Two of these cranks sit side by side on a shaft and pull a sprung locking pin out of a glass lifter's turntable. With 400 lifters a year, that makes 800 cranks.

Origin is the shaft's axis. The shaft is 11.92 mm in diameter and has a 4 mm cross hole at each crank. The locking pin slides on a straight line 19 mm from that axis. A 4 mm cross pin through it must be moved 10.2 mm while the shaft swings 30°, 15° either side of square. Sideways, each crank has from 4.5 to 19 mm off the locking pin's centreline, but the cross pin reaches only to 12 mm.

Flat walls lie 13 mm from the axis on either side, parallel to the locking pin's square-on crank direction. The crank itself should end the swing against them. A hard pull puts 16.5 N m on each crank. Rain reaches the parts.

The cross pin runs straight while the crank turns, so its distance from the axis varies from 19 to 19.7 mm. An open fork allows for that: a slot 4.7 mm wide, for the 4 mm pin, running in to 15.7 mm from the axis.

The outline doubles as the stop. With an arm 14 mm wide and 24 mm long, the corner at 15° lies 24 sin 15° + 7 cos 15° = 13.0 mm from the axis, just where the walls are.

I cut the blank by laser from 8 mm C45, mill the fork and ream the 12 mm bore. The worst load comes at the stop: 16.5 N m puts 770 N on the corner of a tine 4.65 mm thick, about 8 mm from its root. That makes some 220 MPa, which C45 bears. The hub is 20 mm across. A 4 mm hole through it takes a spring pin into the shaft and runs on into the slot, so a punch can drive the pin out again. Zinc plating handles the rain.

CAD program (build123d, mm):

```python
"""Index crank."""

from build123d import *

RIGHT = (1, 0, 0)
BACK = (0, 1, 0)
UP = (0, 0, 1)
CUT = Mode.SUBTRACT
CRANK_R = 19
CRANK_L = 24
CRANK_W = 14
CRANK_T = 8
CRANK_HUB = 20
CRANK_SLOT = 4.7
ROTATION_SHAFT_D = 12


def at(point, axis=UP, across=None):
    """A place: the piece's z lies along axis, its x along across."""
    return Plane(point, across or (BACK if axis[0] else RIGHT), axis).location


def rod(d, z0, z1, mode=Mode.ADD):
    with Locations((0, 0, (z0 + z1) / 2)):
        Cylinder(d / 2, abs(z1 - z0), mode=mode)


with BuildPart() as crank:
    with BuildSketch():
        Circle(CRANK_HUB / 2)
        Rectangle(CRANK_L, CRANK_W, align=(Align.MIN, Align.CENTER))
        Circle(ROTATION_SHAFT_D / 2, mode=CUT)
        SlotCenterPoint((CRANK_L, 0), (CRANK_R - 1, 0), CRANK_SLOT, mode=CUT)
    extrude(amount=CRANK_T)
    with Locations(at((0, 0, CRANK_T / 2), RIGHT)):
        rod(4, -CRANK_HUB, CRANK_R, CUT)

result = crank.part
```
